A strut in a jaw crusher passes the crushing force from the foot of the moving jaw to the frame. It works at 580 kN of thrust, with rare peaks of 900 kN, and rocks through 5 degrees, 5.5 times a second. It must also protect the machine: if steel enters the chamber, this part should break at between 900 and 1500 kN and be cheap to replace. It stands between two hardened pads with facing grooves of 25 mm radius, 12 mm deep, whose floors are 380 mm apart. Side stops on the pads stand 764 mm apart. Springs keep it seated, and grease and rock dust surround it. The year's machines take 40, and spares come on top.

The strut has to break suddenly at a known load, so it is grey iron, which hardly stretches first. It is cast on a foam pattern with its holes. Both ends and the waist are then milled in one set-up, because the waist's thickness sets the breaking load.

The ends have a 20 mm radius in the 25 mm grooves, so they roll and do not rub. The 760 mm width leaves 2 mm to each side stop.

The plate thins from 32 mm to 16.5 mm at mid-length, where three 110 mm holes pierce it. That leaves 430 × 16.5 = 7095 mm², or 82 MPa on average at 580 kN.

A 3 mm camber adds 89 MPa of bending, which leaves the convex face in slight tension. An overload bows the waist until that face cracks. The estimated 950 to 1450 kN leaves little over the 900 kN peaks, so samples of each melt must be broken.

The model, in FreeCAD:

```python
"""Toggle plate. From its rear end along +y."""

import math

import FreeCAD as App
import Part
from FreeCAD import Vector

TOGGLE_LENGTH = 340
ROOT_R = 12
TOGGLE_HALF, TOGGLE_THICK, TOGGLE_R = 380, 32, 20
TOGGLE_WAIST, TOGGLE_CAMBER = 16.5, 3  # the working thrust leaves little tension in the waist; an overload bows it out, and cracks its convex face
TOGGLE_HOLES, TOGGLE_HOLE, TOGGLE_HOLE_PITCH = 3, 110, 200
SIDES = (1, -1)


def toggle_face(side):
    """Start, middle and end of the toggle's upper or lower face, in its side view."""
    return [
        Vector(0, 0, side * TOGGLE_THICK / 2),
        Vector(0, TOGGLE_LENGTH / 2, TOGGLE_CAMBER + side * TOGGLE_WAIST / 2),
        Vector(0, TOGGLE_LENGTH, side * TOGGLE_THICK / 2),
    ]


def toggle_root(side):
    """Start, middle and end of the root fillet, from the rear end's round to the upper or lower face."""
    face = Part.Circle(*toggle_face(side))
    reach = TOGGLE_R + ROOT_R
    distance = face.Center.Length
    along = (reach**2 + distance**2 - (face.Radius - ROOT_R)**2) / (2 * distance)
    u = face.Center * (1 / distance)
    v = Vector(0, side * u.z, -side * u.y)
    centre = u * along + v * math.sqrt(reach**2 - along**2)
    start = centre * (TOGGLE_R / reach)
    end = face.Center + (centre - face.Center) * (face.Radius / (face.Radius - ROOT_R))
    middle = centre + (start + end - centre * 2).normalize() * ROOT_R
    return [start, middle, end]


def far_end(points):
    """The same points at the toggle's front end."""
    return [Vector(0, TOGGLE_LENGTH - p.y, p.z) for p in points]


upper, lower = map(toggle_face, SIDES)
upper_root, lower_root = map(toggle_root, SIDES)
upper_far, lower_far = far_end(upper_root), far_end(lower_root)
arcs = [
    upper_root,
    (upper_root[-1], upper[1], upper_far[-1]),
    upper_far[::-1],
    (upper_far[0], Vector(0, TOGGLE_LENGTH + TOGGLE_R, 0), lower_far[0]),
    lower_far,
    (lower_far[-1], lower[1], lower_root[-1]),
    lower_root[::-1],
    (lower_root[0], Vector(0, -TOGGLE_R, 0), upper_root[0]),
]
section = Part.Face(Part.Wire([Part.Arc(*points).toShape() for points in arcs]))
toggle = section.translated(Vector(-TOGGLE_HALF, 0, 0)).extrude(Vector(2 * TOGGLE_HALF, 0, 0))

for i in range(TOGGLE_HOLES):
    x = (i - (TOGGLE_HOLES - 1) / 2) * TOGGLE_HOLE_PITCH
    toggle = toggle.cut(Part.makeCylinder(TOGGLE_HOLE / 2, 2 * TOGGLE_R, Vector(x, TOGGLE_LENGTH / 2, -TOGGLE_R)))

result = toggle
Part.show(result)
```
